- Job: enclose the gear train of an underwater pump station against fingers, weed and gravel, and space the two plates on either side.
- Datum midway between two shafts at (±32, 0). Both plates have the same outline: 56 mm circles round the shafts, joined by a web 53 mm high.
- Idlers 16.5 mm long turn between the plates and want about 0.5 mm end float in all. Shaft ends stand 16.2 mm out from one plate.
- Gear sectors sweep a 22.5 mm radius round each shaft, but never come within 42° of the outward line. The idlers reach up to y = 23.8.
- Two M3 screws pass from plate to plate at (53.6, 7.9) and (−53.6, −7.9).
- Used in fresh water and sun. Fifteen a year; no money for tools.

This is a plain ring, 17 mm long, which gives the idlers their 0.5 mm of end float and leaves 0.8 mm beyond the shaft ends. It follows the plates' outline, so no ledge catches weed.

The wall is 1.4 mm of printed ASA. It leaves 4.1 mm round the sectors and 1.3 mm above the idlers. Bent sheet would need a seam and separate spacers, and a mould can't be paid for by fifteen pieces.

The only thickening is a boss round each M3 screw, with a 3.4 mm hole. The bosses reach inside the sectors' tip radius, but end about 28° from the outward line, where no tooth comes. They take the screws' clamping force next to the screws, so the thin wall isn't pulled out of shape.

CAD program (FreeCAD, mm):

```python
"""Gear guard. It spaces the two plates, and shuts the gears in against fingers, weed and gravel."""

import FreeCAD as App
import Part
from FreeCAD import Vector
from math import cos, radians, sin, sqrt

ROW = 32
COLLAR_D = 56
WIDE_WEB = 26.5
WEB_R = 6
M3_CLEAR = 3.4
SCREW_R = 23
PLATE_SCREW_ANGLE = 20
GUARD_T = 17
WALL = 1.4
Z = Vector(0, 0, 1)
ROWS = (App.Placement(Vector(ROW, 0, 0), App.Rotation()), App.Placement(Vector(-ROW, 0, 0), App.Rotation(Z, 180)))  # x points outward on both
PLATE_SPOTS = [(way * (ROW + SCREW_R * cos(radians(PLATE_SCREW_ANGLE))), way * SCREW_R * sin(radians(PLATE_SCREW_ANGLE))) for way in (1, -1)]


def collars(web, inset=0):
    """The two collars and the web between them."""
    r = COLLAR_D / 2 - inset
    web_r = WEB_R + inset
    y = web - inset

    # centre of the fillet between web and collar
    reach = r + web_r
    cy = y + web_r
    dx = sqrt(reach**2 - cy**2)
    cx = ROW - dx

    middle = Vector(dx / reach, -cy / reach - 1, 0).normalize() * web_r
    on_web = Vector(cx, y, 0)
    on_fillet = Vector(cx, cy, 0) + middle
    on_collar = Vector(ROW - dx * r / reach, cy * r / reach, 0)

    edges = []
    for way in (1, -1):
        top = [p * way for p in (on_web, on_fillet, on_collar)]
        low = [Vector(p.x, -p.y, 0) * way for p in (on_web, on_fillet, on_collar)]
        edges += [
            Part.Arc(low[0], low[1], low[2]).toShape(),
            Part.Arc(low[2], Vector(way * (ROW + r), 0, 0), top[2]).toShape(),
            Part.Arc(top[2], top[1], top[0]).toShape(),
            Part.LineSegment(top[0], Vector(-way * cx, way * y, 0)).toShape(),
        ]
    return Part.Face(Part.Wire(edges)).extrude(Vector(0, 0, GUARD_T))


def discs(d, spots):
    return [Part.makeCylinder(d / 2, GUARD_T, Vector(x, y, 0)) for x, y in spots]


def rim_bosses(d, *angles):
    """Screw bosses on both collars, tied to the wall."""
    r = d / 2
    start, end = SCREW_R, SCREW_R + d
    slot = Part.Wire([
        Part.LineSegment(Vector(start, -r, 0), Vector(end, -r, 0)).toShape(),
        Part.Arc(Vector(end, -r, 0), Vector(end + r, 0, 0), Vector(end, r, 0)).toShape(),
        Part.LineSegment(Vector(end, r, 0), Vector(start, r, 0)).toShape(),
        Part.Arc(Vector(start, r, 0), Vector(start - r, 0, 0), Vector(start, -r, 0)).toShape(),
    ])
    boss = Part.Face(slot).extrude(Vector(0, 0, GUARD_T))
    return [
        boss.transformed((row * App.Placement(Vector(), App.Rotation(Z, angle))).toMatrix())
        for row in ROWS
        for angle in angles
    ]


# the space inside the wall, less the bosses
cavity = collars(WIDE_WEB, WALL).cut(rim_bosses(M3_CLEAR + 2 * WALL, PLATE_SCREW_ANGLE))
guard = collars(WIDE_WEB).cut(cavity).cut(discs(M3_CLEAR, PLATE_SPOTS))

result = guard.removeSplitter()
Part.show(result)
```
